Job: close the underside of a small servo and hold its lead. Measure down from the seam, with x from mid-length.

The frame above is 23.5 × 11.7 with 0.8 corners and 1.05 walls. It has a rebate for locating tongues along both sides and the −x end. The motor, at x = −5.2, is 10 mm across with 8 mm flats; its end face lies 6.4 down, with tags and a boss to 6.8. It is only glued in. A circuit board lies just above the seam, its face 0.1 over it, from x = 0 to 10.6 and 9.3 wide, with parts hanging down. It is soldered to a potentiometer above it, which is only glued in too. Two 0.5 mm wires run from the board to the motor's tags, where they lie as low as 6.9.

The lead is a flat ribbon of three 1.1 mm cores, leaving at the seam at the +x end. It gets tugged.

Four screws at (±10.3, ±4.4) come from below: 1.2 × 19, heads 2.0 × 0.7, in holes that end 12.3 above the seam. Heads mustn't stand proud. You have 9.8 mm of depth. The moulds have no slides, and we make 200,000 a year.

A cup 8.0 mm deep does it. With a 1.05 mm floor, the inside lies 6.95 down and clears the motor's boss by 0.15 mm. The wires on its tags would have only 0.05 mm, so the floor is sunk under them by 0.2 mm, to 0.85 mm thick, from the tags to 1 mm past the motor. That gives them 0.25 mm. It is moulded in ABS, drafted 1° toward the base so that it draws straight.

The corners are notched 0.8 mm high for the 0.7 mm screw heads, with a thicker foot inside each notch. That puts the screw tips 11.8 above the seam, 0.5 short of the holes' ends.

The motor limits the posts round the two −x screws. Their axes are 6.74 mm from its own; with posts of 1.6 mm radius, 5.00 of motor and 1.71 of drafted post would leave 0.02 mm at its end, less than the 0.05 mm play at the tongues, so the cover could bind. All four posts therefore have a radius of 1.45 mm, which gives 0.17 mm. It leaves 0.73 mm of plastic round the screw holes at the seam, as much as they have toward the outside.

Glue alone shouldn't hold the heavy parts in a knock. Two ribs therefore stand 0.15 mm under the motor's end, and four ledges stand 0.1 mm under the board's edges. On a flat floor the motor's wires would land 0.1 mm before the motor meets its ribs; over the sunk floor they are still 0.1 mm clear when it does.

A notch 3.4 wide and 0.85 deep takes the ribbon, so the frame squeezes it by 0.25 mm. The tongues run along the sides and the far end only, which leaves the lead's end free.

CAD program (CadQuery, mm):

```python
"""Bottom cover. Deep cup with notched corners for the screw heads. Its origin lies in the base."""

import math
import cadquery as cq

case_length, case_width, corner_radius = 23.5, 11.7, 0.8
lower_seam = 8.0
upper_seam = 16.2
case_draft = 0.5
cover_draft = 1.0
edge_radius = 0.3
seam_break = 0.1
wall = 1.05
rib = 0.8
room_radius = 0.3
inside_radius = 0.25
deck_under = 13.6  # gear deck of the middle case
tongue_thickness = 0.4
tongue_height = 0.5
tongue_taper = 2
tongue_setback = 1.7
step_play = 0.05
running_gap = 0.15
screw_x, screw_y, screw_seat, notch_radius = 10.3, 4.4, 0.8, 1.15
post_radius = 1.45  # clears the motor's end by 0.17
screw_clearance = 1.3
output_x, centres = 5.9, 5.6
motor_centres = 5.5
idler_x = output_x - centres
motor_x = idler_x - motor_centres
motor_z = deck_under
motor_length = 12.0
motor_rest_pitch = 7.0
motor_rest_width = 2.6
motor_terminal_y = 2.8
sink_depth, sink_length, sink_width, sink_offset = 0.2, 7.0, 2.0, 2.5  # under the motor's wires, from its tags to 1 mm past it
core_diameter = 1.1
lead_pinch = 0.25
ledge_xs, ledge_y = (2.2, 7.4), 4.25
corners = [(sx, sy) for sx in (-1, 1) for sy in (-1, 1)]
screw_points = [(sx * screw_x, sy * screw_y) for sx, sy in corners]
top_inset = (upper_seam - lower_seam) * math.tan(math.radians(case_draft))


def drafted(outline, depth):
    """An outline extruded down from the seam, narrowing by the cover's draft angle."""
    return (
        cq.Workplane("XY", origin=(0, 0, lower_seam))
        .placeSketch(outline)
        .extrude(-depth, taper=cover_draft)
    )


def corner_blocks(radius, height):
    """The four corners of the case, each reaching in to a radius about its screw."""
    size = 8
    return (
        cq.Workplane("XY")
        .pushPoints([(sx * (screw_x - radius + size / 2), sy * (screw_y - radius + size / 2)) for sx, sy in corners])
        .rect(size, size)
        .extrude(height)
        .edges("|Z")
        .edges(cq.selectors.BoxSelector((-screw_x, -screw_y, -1), (screw_x, screw_y, lower_seam)))
        .fillet(radius)
    )


def room_outline():
    """The inside of the shell, between its walls and screw posts."""
    length, width = case_length - 2 * wall, case_width - 2 * wall
    return (
        cq.Sketch()
        .rect(length, 2 * (screw_y - post_radius))
        .rect(2 * (screw_x - post_radius), width)
        .clean()
        .vertices("not (>X or <X or >Y or <Y)")
        .fillet(post_radius)
        .reset()
        .vertices(">X or <X or >Y or <Y")
        .fillet(room_radius)
        .reset()
    )


rest_height = motor_z - motor_length - running_gap - wall

case_outline = cq.Sketch().rect(case_length, case_width).vertices().fillet(corner_radius).reset()
cover = (
    drafted(case_outline, lower_seam)
    .faces("<Z").edges().fillet(edge_radius)
    .faces(">Z").edges().chamfer(seam_break)
    .cut(corner_blocks(notch_radius, screw_seat))
)

# Inside, with a foot round each post that carries the screw's seat
room = drafted(room_outline(), lower_seam - wall - rest_height)
floor_room = (
    drafted(cq.Sketch().rect(case_length - 2 * wall, case_width - 2 * wall), lower_seam - wall)
    .faces("<Z").edges().fillet(inside_radius)
    .cut(corner_blocks(notch_radius + wall, lower_seam))
)
cover = cover.cut(room).cut(floor_room)

# Tongues that locate it in the middle case; the lead's end has none
offset = tongue_thickness / 2 - wall
tongues = (
    cq.Workplane("XY", origin=(0, 0, lower_seam))
    .rarray(1, case_width + 2 * offset, 1, 2)
    .rect(2 * (screw_x - tongue_setback), tongue_thickness)
    .moveTo(-(case_length / 2 + offset), 0)
    .rect(tongue_thickness, 2 * (screw_y - tongue_setback))
    .extrude(tongue_height, taper=tongue_taper)
)
cover = cover.union(tongues)

# Ledges that stand just clear of the board's edges, and keep it and the potentiometer up after a knock
depth = case_width / 2 - wall / 2 - ledge_y
ledge_spread = (lower_seam - wall) * math.tan(math.radians(case_draft))
ledges = (
    cq.Workplane("XY", origin=(0, 0, wall))
    .pushPoints([(x, side * (ledge_y + depth / 2)) for x in ledge_xs for side in (-1, 1)])
    .rect(rib + 2 * ledge_spread, depth + 2 * ledge_spread)
    .extrude(lower_seam - wall, taper=case_draft)
)
cover = cover.union(ledges)

# Ribs that stand just clear of the motor's end cap, and keep its pinion in mesh after a knock
motor_rests = (
    cq.Workplane("XY", origin=(motor_x, 0, wall))
    .rarray(motor_rest_pitch, 1, 2, 1)
    .rect(rib, motor_rest_width)
    .extrude(rest_height)
)
cover = cover.union(motor_rests)

# The floor is sunk under the wires on the motor's tags, so that the motor lands on its ribs first
sinks = (
    cq.Workplane("XY", origin=(motor_x + sink_offset, 0, wall - sink_depth))
    .rarray(1, 2 * motor_terminal_y, 1, 2)
    .rect(sink_length, sink_width)
    .extrude(sink_depth)
)
cover = cover.cut(sinks)

# Notch that pinches the lead against the middle case
lead_notch = (
    cq.Workplane("YZ", origin=(case_length / 2 - 1.5 * wall, 0, lower_seam))
    .rect(3 * core_diameter + 2 * step_play, 2 * (core_diameter - lead_pinch))
    .extrude(2 * wall)
    .edges("|X")
    .fillet(edge_radius)
)
cover = cover.cut(lead_notch)

# Drafted ways for the case screws
screw_way = cq.Solid.makeCone(screw_clearance / 2, screw_clearance / 2 + top_inset, lower_seam)
screw_ways = cq.Workplane("XY").pushPoints(screw_points).eachpoint(lambda loc: screw_way.moved(loc))
cover = cover.cut(screw_ways)

result = cover
```
